- Anchors the inner end of a coiled sensor lead in a model robot's wrist, and is the drum inside that coil.
- Datum: outer face of the Ø15 bush boss on the swinging cheek, z outward along the pivot.
- Pivot pin: Ø3.94, ends at z = 2.5. It stands still with this part while the cheek and its cover swing ±120° round both.
- Lead: Ø1.5, comes out of the pin on its axis, must not bend tighter than R4.6, and has to leave sideways into the coil.
- Coil: two and a half turns, rising from z = 3.25. Its centreline moves between radii of 7.5 and 10.
- Cover: ceiling at z = 9.75.
- No load but the lead's own spring. Out of sight, dry; ten a year.

At its tightest the coil's inner edge is at a radius of 7.5 - 0.75 = 6.75 mm. A Ø12 drum stays clear of it by 0.75. It is 8.3 long and sits 0.5 above the boss, so it rubs neither there nor on the cover.

The hard part is turning the lead from the axis to a tangent in that height. The channel, Ø2.1, leans out by 60°, then turns sideways, with R4.6 at both bends. Such a curved hole can't be drilled, but a resin print has it at no extra cost.

The second bend doesn't fit into the drum. It levels off 7.9 mm above the foot, but 7.5 from the axis, which is 1.5 outside the drum. The channel breaks through the top as a groove and ends at the rim, where the lead still climbs by 12° and points 54° outward of the tangent. Straight on, it would touch the cover within 4 mm. So the rest of the turn must be bent into the lead by hand, no tighter than R4.6, before a spot of silicone fixes it in the groove. Once level, the lead stands 0.37 mm higher than the drum, still 0.6 below the cover.

A Ø4.2 socket, 2 deep, is bonded onto the pin.

The model, in build123d:

```python
"""Cheek guide. Holds the inner end of the sensor lead's coil to the wrist, and is the drum that the coil lies round.
z = 0 is its foot, 0.5 above the boss's face from which the brief measures."""

import math
from build123d import *

BOND = 0.2
LEAD_IN = 0.3
LEAD_BEND = 4.6
A5_GUIDE_D, A5_GUIDE_L, A5_GUIDE_SEAT = 12, 8.3, 2  # anchors the lead on the end of the pivot pin
A5_WAY_D, A5_WAY_TILT, A5_WAY_TURN = 2.1, 60, -75  # its channel leans out from the axis, then turns sideways toward the coil
WRIST_PIN_D = 4
UP = (Align.CENTER, Align.CENTER, Align.MIN)
FLIP = Rot(180, 0, 0)


def polygon(points, plane=Plane.XY, radius=0):
    with BuildSketch(plane) as sketch:
        with BuildLine():
            Polyline(*points, close=True)
        make_face()
        if radius:
            fillet(sketch.vertices(), radius)
    return sketch.sketch


def spin_at(places, profile, mode=Mode.SUBTRACT):
    """The same revolved feature at each place."""
    tool = revolve(polygon(profile, Plane.XZ), Axis.Z, mode=Mode.PRIVATE)
    with Locations(*places):
        add(tool, mode=mode)


def seat(places, d, depth):
    """A blind hole with a lead-in."""
    spin_at(places, [(0, -depth), (d / 2, -depth), (d / 2, -LEAD_IN), (d / 2 + LEAD_IN, 0), (0, 0)])


def cheek_way():
    """The lead's way through the cheek guide: its two corners, and the heading at the end of the second bend, outside the drum."""
    tilt, turn = math.radians(A5_WAY_TILT), math.radians(A5_WAY_TURN)
    rising, level = Vector(math.sin(tilt), 0, math.cos(tilt)), Vector(math.cos(turn), math.sin(turn), 0)
    first, second = (LEAD_BEND * math.tan(math.radians(angle / 2)) for angle in (A5_WAY_TILT, rising.get_angle(level)))
    low = Vector(0, 0, A5_GUIDE_SEAT + first)
    return low, low + rising * (first + second + 0.2), level


def disc(d):
    with BuildSketch() as sketch:
        Circle(d / 2)
    return sketch.sketch


low, high, level = cheek_way()
with BuildPart() as guide:
    Cylinder(A5_GUIDE_D / 2, A5_GUIDE_L, align=UP)
    chamfer(guide.edges().filter_by(GeomType.CIRCLE), 0.5)
    with BuildLine() as channel:
        FilletPolyline((0, 0, 0), low, high, high + level * A5_GUIDE_D / 2, radius=LEAD_BEND)
    sweep(disc(A5_WAY_D), channel.wire(), mode=Mode.SUBTRACT)
    seat([FLIP], WRIST_PIN_D + BOND, A5_GUIDE_SEAT)

result = guide.part
```
